An indoor quadcopter senses its height by air pressure, and the gusts from its own propellers upset the reading. A small shield has to sit over the sensor.

- The sensor faces down. Its face is 1.7 mm above a plastic ring on the removable floor cover.
- The ring is 4.0 mm in outer and 2.2 mm in inner diameter, centred under the sensor.
- Slow changes of pressure must still reach the sensor.
- The shield must come away with the cover and close up again when the cover is refitted, with no adjustment.
- It must not press hard on the sensor, which reacts to stress.
- Quantity: 3,000 a year.

Gusts have to be damped while slow changes get through, which is what open-cell foam does: its pores let air seep but break up a jet.

The pad is 2.5 mm thick. In the 1.7 mm gap it is squeezed by about a third, enough to stay closed on the sensor each time the cover goes back, yet soft enough not to load it. At 5 x 5 mm it overhangs the ring by 0.5 mm on each side, so a pad stuck on slightly off centre still covers it. The corners are rounded to 1 mm.

An adhesive face holds it to the ring. A flat pad with one outline is die cut from sheet.

The part in CadQuery (millimetres):

```python
"""Barometer foam."""

import cadquery as cq

BARO_FOAM = (5, 5, 2.5)

# Squeezed by a third on the barometer; its open cells keep the propellers' wash off
foam = (
    cq.Workplane("XY")
    .box(*BARO_FOAM, centered=(True, True, False))
    .edges("|Z")
    .fillet(1)
)

result = foam
```
